A satellite antenna stands on the deck of a mapping drone under a radome, and something has to carry both. Heights count from the deck, radii from the antenna's axis.

The radome's underside is a flat disc of 80 mm diameter, open in the middle to 18.4 mm. A switch plate 3 mm high reaches in under the disc to 34 mm from the axis, and the disc must stay clear of it. The antenna's body, 18 mm across, sits level with the radome's underside. Its connector has an 8 mm neck that reaches 6 mm down from there, then 6.4 mm to 14 mm down; the deck has a 9 mm hole for it. Three 2.2 × 13 mm screws come up through the 1 mm deck into the radome, on a 27 mm circle at the left, right and rear. Nothing here may screen the signal. Sun to 60 °C. 200 a year.

It is a plain spacer, so I turn it from ABS bar, which needs no tooling and lets radio signals through.

The height is 7 mm. That holds the disc about 4 mm above the switch plate and leaves each 13 mm screw about 5 mm of thread in the radome. It also surrounds the whole 6 mm of the connector's thick neck, which is glued into the 9 mm bore.

The outside is 36 mm: 3.25 mm of material remains outside the screw holes, and the foot stays well inside the radome's edge and short of the switch plate. The three holes are 2.5 mm, so the screws pass freely and clamp foot and radome to the deck together. Both outer edges have a 0.5 mm chamfer.

The model, in CadQuery:

```python
"""Antenna foot."""

import math
import cadquery as cq

FOOT_D = 36
FOOT_H = 7
FOOT_BORE = 9
ANTENNA_PCD = 27


def circle_of(diameter, count, start):
    return [(diameter / 2 * math.cos(a), diameter / 2 * math.sin(a)) for a in (math.radians(start + 360 * k / count) for k in range(count))]


ANTENNA_HOLES = circle_of(ANTENNA_PCD, 4, 0)[1:]  # none in front, so that a driver reaches all from the belly


def revolved(outline):
    """A turned piece about z, from its outline of (radius, height)."""
    return cq.Workplane("XZ").polyline(outline).close().revolve(360, (0, 0), (0, 1))


FOOT_OUTLINE = [(FOOT_BORE / 2, 0), (FOOT_D / 2 - 0.5, 0), (FOOT_D / 2, 0.5), (FOOT_D / 2, FOOT_H - 0.5), (FOOT_D / 2 - 0.5, FOOT_H), (FOOT_BORE / 2, FOOT_H)]

foot = revolved(FOOT_OUTLINE).cut(
    cq.Workplane("XY").pushPoints(ANTENNA_HOLES).circle(1.25).extrude(FOOT_H)
)

result = foot
```
